- Connects a wheelchair's rear wheel to the output shaft of its drive; the wheel must come off without opening the drive.
- Datum: outer face of the output bearing's inner ring, with z outward along the shaft.
- Shaft: 17 mm, ends at z = 18, with an M8 thread in its end and a 5 × 16 key centred at z = 8.5. The end screw, with a 14 mm head and a 24 × 2 mm washer, must also clamp the bearing's inner ring.
- Seal: a lip for a 25 mm journal, from z = 0 to 7, where the drive's case ends.
- Wheel: flat face at z = 17, centre hole tapering from 32.8 mm at this face to 32.2 mm at the outer one, web 5 mm thick, three holes for M6 on a 50 mm circle.
- Loads: 50 N·m from the parking brake, 654 N of weight, and side knocks.
- Mud, water and road salt outside the seal.
- 6,000 a year.

Torque settles the material. 50 N·m at the key is about 5.3 kN on some 22 mm² of the hub's keyway, or 240 MPa. That is about the yield of common aluminium alloys, so the hub is 42CrMo4. Zinc plating would keep off the salt, but it is soft and would soon wear under the seal's lip in mud. The hub is therefore turned, its seal journal plunge-ground to Ra 0.2 to 0.8 µm, and the whole then nitrocarburised and oxidised, which gives a skin of some 600 HV and withstands salt too. This roughens the journal a little, so it is then polished back to that Ra.

One piece does three jobs. A 25 mm sleeve presses on the bearing's inner ring and is the seal's running surface. A flange 64 mm across and 8 mm thick starts at z = 9, 2 mm clear of the case, and has three M6 threads. A 31.9 mm pilot, 4 mm high, centres the wheel to about 0.2 mm, so its screws only clamp.

The bore ends at z = 18.5, 0.5 mm beyond the shaft. The washer of the end screw therefore bears on the hub and clamps hub and bearing together. It lies in a 25 mm recess in the pilot. But the screw's 14 mm head is narrower than the 17 mm bore, and a mild-steel washer 2 mm thick would dish into it at about 8 kN, half of the 17 kN that an M8 screw usually gives. The washer is therefore a hardened one, of 300 HV; it yields at some 750 MPa instead of 235, and holds about 25 kN. The keyway is broached right through, and leaves 1.4 mm of wall at its corners, under the seal. Bore and keyway also lead water past the lip to the bearing, so the washer is fitted with liquid gasket on both faces. The wheel comes off without disturbing it.

The model, in CadQuery, has only the hub's shape:

```python
"""Wheel hub. The brief's z = 0 lies at z = 287 here."""

import cadquery as cq

RING_TIGHT = 0.01  # a bearing ring that is pressed on or in
OUT_D = 17 + RING_TIGHT
SEAL_W = (287, 294)
HUB_W = (296, 304)
SHAFT_END_W = 305
HUB_KEY = 5
HUB_BORE, PILOT_D = OUT_D + 0.03, 32
HUB = [
    (HUB_BORE / 2, SEAL_W[0]),
    (12, SEAL_W[0]),
    (12.5, SEAL_W[0] + 1),
    (12.5, HUB_W[0]),
    (32, HUB_W[0]),
    (32, HUB_W[1]),
    (PILOT_D / 2 - 0.03, HUB_W[1]),
    (PILOT_D / 2 - 0.03, HUB_W[1] + 3.4),
    (PILOT_D / 2 - 0.6, HUB_W[1] + 4),
    (12.5, HUB_W[1] + 4),
    (12.5, SHAFT_END_W + 0.5),
    (HUB_BORE / 2, SHAFT_END_W + 0.5),
]  # the end screw's washer bears here: 300 HV, with liquid gasket on both faces
HUB_KEYWAY = OUT_D / 2 + 2.3

blank = cq.Workplane("XZ").polyline(HUB).close().revolve(360, (0, 0, 0), (0, 1, 0))

keyway = cq.Workplane("XY", origin=(0, 0, SEAL_W[0])).box(
    HUB_KEYWAY, HUB_KEY, SHAFT_END_W + 0.5 - SEAL_W[0], centered=(False, True, False)
)

wheel_screws = (
    cq.Workplane("XY", origin=(0, 0, HUB_W[0]))
    .polarArray(25, 60, 360, 3)
    .circle(6 / 2)
    .extrude(HUB_W[1] - HUB_W[0])
)

result = blank.cut(keyway).cut(wheel_screws)
```
